Keep water out where a 6.0 ± 0.2 solar cable enters its plug. The target is IP67, from −40 to +85 °C, with the cable free to be bent behind the gland.

Datum is the floor of the seat in the housing, x outward along the cable. The seat is 10.0 across at the floor and 10.1 at x = 4.5. It opens to 10.8 at 5.5 and ends at x = 7. There a clamp ring closes it off. Four of its lugs reach back into the mouth and leave 10.3 between them.

The ring's base has a bore of 8.9 up to x = 9. Eight fingers follow, with a bore of 8.7 when open; as the gland is tightened they close to about 7.9 near x = 14. The claws that grip the sheath begin at 14.5, so stay short of them.

The seal is slid along the cable before the plug is fitted. 180,000 a year.

Silicone stays elastic over the whole temperature range, and it can be pressed and cured in one piece.

Water has two ways in, along the sheath and along the seat. Two lips inside and two outside close both. They measure 5.6 and 10.6, so the rubber is 2.5 thick where the gap is 2.0, a squeeze of 20%. On a 5.8 cable it is 16%, on a 6.2 one 24%. Between the lips the head is only 8.8 across with a 6.2 bore, which gives the squeezed rubber room to go.

A 10.0 collar at the seat's mouth fits between the lugs and is too big for the ring's 8.9 bore, so the seal can't creep out.

Behind it a sleeve of 8.4 runs on for 7.5 mm, the last 5.5 under the fingers, and ends at x = 14.5. They press it onto the sheath by up to about 14%.

The part in FreeCAD (millimetres):

```python
"""Cable seal. Drawn free: seat and cable squeeze its two lips by 20%, with room between them, and the fingers its sleeve by up to 14%. The floor of the seat, x = 0 in the brief, is at x = 13 (SEAT_X) here"""

import FreeCAD as App
import Part
from FreeCAD import Vector

EDGE, LEAD_IN = 0.3, 0.5  # broken edges, and chamfers that guide
CABLE_D = 6
SPIGOT_L = 20
SEAT_D = 10
SEAT_L = 7
SEAT_X = SPIGOT_L - SEAT_L
SEAL_D, SEAL_L, SEAL_BORE_D, HEAD_D = 8.4, 7.5, CABLE_D + 0.2, 8.8
SEAL_LIPS, LIP_OUT_D, LIP_IN_D, LIP_FLANK = (SEAT_X + 1.2, SEAT_X + 3.6), 10.6, CABLE_D - 0.4, 0.8
SEAL_END = SPIGOT_L + SEAL_L


def turned(*outline):
    """A solid of revolution about X, from (x, diameter) corners."""
    points = [Vector(x, d / 2, 0) for x, d in outline]
    profile = Part.Face(Part.makePolygon(points + points[:1]))
    return profile.revolve(Vector(0, 0, 0), Vector(1, 0, 0), 360)


def lips(root_d, crest_d):
    return [(x + dx, d) for x in SEAL_LIPS for dx, d in ((-LIP_FLANK, root_d), (-EDGE / 2, crest_d), (EDGE / 2, crest_d), (LIP_FLANK, root_d))]


SEAL_BORE = [(SEAT_X, SEAL_BORE_D), *lips(SEAL_BORE_D, LIP_IN_D), (SEAL_END - LEAD_IN, SEAL_BORE_D), (SEAL_END, SEAL_BORE_D + 2 * EDGE)]

result = turned(*SEAL_BORE[::-1], (SEAT_X, HEAD_D), *lips(HEAD_D, LIP_OUT_D), (SPIGOT_L - 2 * LEAD_IN, HEAD_D), (SPIGOT_L - LEAD_IN, SEAT_D),
                (SPIGOT_L, SEAT_D), (SPIGOT_L, SEAL_D), (SEAL_END - LEAD_IN, SEAL_D), (SEAL_END, SEAL_D - 2 * EDGE))
Part.show(result)
```
